- Needed: a support for the clamp that holds a robot's cable sleeve near the top of its lower arm, 300 a year.
- Datum: the faces of two bosses on the arm, each 28 mm in diameter, and the line through their M8 threads. The threads are 114 mm apart across the arm.
- The sleeve is 50 mm thick in its rubber wrap and runs along the arm. Seen from outside with the shoulder up, it crosses the line 38 mm from the right-hand thread and 76 mm from the left-hand one, and its axis is 89.5 mm out from the boss faces.
- The clamp's middle is 51.5 mm above the line, toward the shoulder. It has two M6 screws, 76 mm apart across the sleeve, and holds the sleeve's axis 31 mm off its seat.
- Load: 100 N at the sleeve's axis, in any direction, as the arm starts and stops.
- The clamp's screws are reached from outside only.
- Indoors, 0 to 45 °C, with dust and splashes.

The clamp's seat has to stand 58.5 mm out from the bosses. One sheet bent twice by 90° gives that height without spacers or welding: a foot on the bosses, an upright web, and a shelf for the clamp.

It is 3 mm S235, laser cut, bent and powder coated black. The width of 147 mm takes in both feet and stiffens the web. The worst pull is a slanted one, with a lever of 102 mm about the foot's screws: 10,200 N·mm. The foot rests on the bosses alone, and the nearer one takes 76/114 of that, 6,800 N·mm. Over a strip as wide as the boss, this makes 6,800 / (28 · 3² / 6) = 162 MPa at the edge of the screw's head. S235 yields at 235 MPa, but the pull reverses as the arm starts and stops, and in reversed bending S235 bears only about 180 MPa polished and 155 MPa with its rolled skin. So the plate as drawn is too thin and may crack there in time. The sheet must be 4 mm, which makes 6,800 / (28 · 4² / 6) = 91 MPa, with the bends moved so that the clamp's seat and holes stay where they are.

The foot has two 9 mm holes for M8 screws. The shelf has two 8.7 mm holes for pressed-in M6 nuts, since the clamp can only be screwed from outside. The shelf runs on 78 mm past the clamp's middle, and its free corners are rounded to 8 mm.

The part in FreeCAD (millimetres):

```python
"""Upper harness plate.

x points along the arm to the shoulder, and z outward from the boss faces at z = 0.
The line through the threads lies at x = 14, and the sleeve's axis above y = 0.
"""

import math
import FreeCAD as App
import Part
from FreeCAD import Vector

t = 3
r = 3
k = 0.38

CLINCH_HOLE = 8.7
CLAMP_SPAN = 76
UPPER_CLAMP = (116, 0)

# The flat blank: its extent, and its two square bends
LENGTH = 194
Y0, Y1 = -55, 92
BEND_UP, BEND_DOWN = 33, 86

allowance = math.radians(90) * (r + k * t)
half = allowance / 2

# Bend centres in the folded plate
xa, za = BEND_UP - half, t + r
xb, zb = xa + t + 2 * r, za + BEND_DOWN - BEND_UP - allowance

# From x on the blank to x on the folded upper flange
shift = xb - (BEND_DOWN + half)
x_end = LENGTH + shift
z_low = zb + r
z_top = z_low + t


def point(x, z):
    return Vector(x, Y0, z)


def line(x0, z0, x1, z1):
    return Part.LineSegment(point(x0, z0), point(x1, z1)).toShape()


def arc(x, z, radius, start, end):
    angles = [math.radians(a) for a in (start, (start + end) / 2, end)]
    return Part.Arc(*[point(x + radius * math.cos(a), z + radius * math.sin(a)) for a in angles]).toShape()


profile = Part.Wire([
    line(0, 0, xa, 0),
    arc(xa, za, r + t, -90, 0),
    line(xa + r + t, za, xb - r, zb),
    arc(xb, zb, r, 180, 90),
    line(xb, z_low, x_end, z_low),
    line(x_end, z_low, x_end, z_top),
    line(x_end, z_top, xb, z_top),
    arc(xb, zb, r + t, 90, 180),
    line(xb - r - t, zb, xa + r, za),
    arc(xa, za, r, 0, -90),
    line(xa, t, 0, t),
    line(0, t, 0, 0),
])
sheet = Part.Face(profile).extrude(Vector(0, Y1 - Y0, 0))

# Corners of the outline
for x, radius in ((0, 4), (x_end, 8)):
    corners = [e for e in sheet.Edges
               if abs(e.Length - t) < 1e-4 and abs(e.CenterOfMass.x - x) < 1e-4]
    sheet = sheet.makeFillet(radius, corners)

holes = [Part.makeCylinder(9 / 2, t + 2, Vector(14, y, -1)) for y in (-38, 76)]
for side in (1, -1):
    at = Vector(UPPER_CLAMP[0] + shift, UPPER_CLAMP[1] + side * CLAMP_SPAN / 2, z_low - 1)
    holes.append(Part.makeCylinder(CLINCH_HOLE / 2, t + 2, at))

result = sheet.cut(holes)
Part.show(result)
```
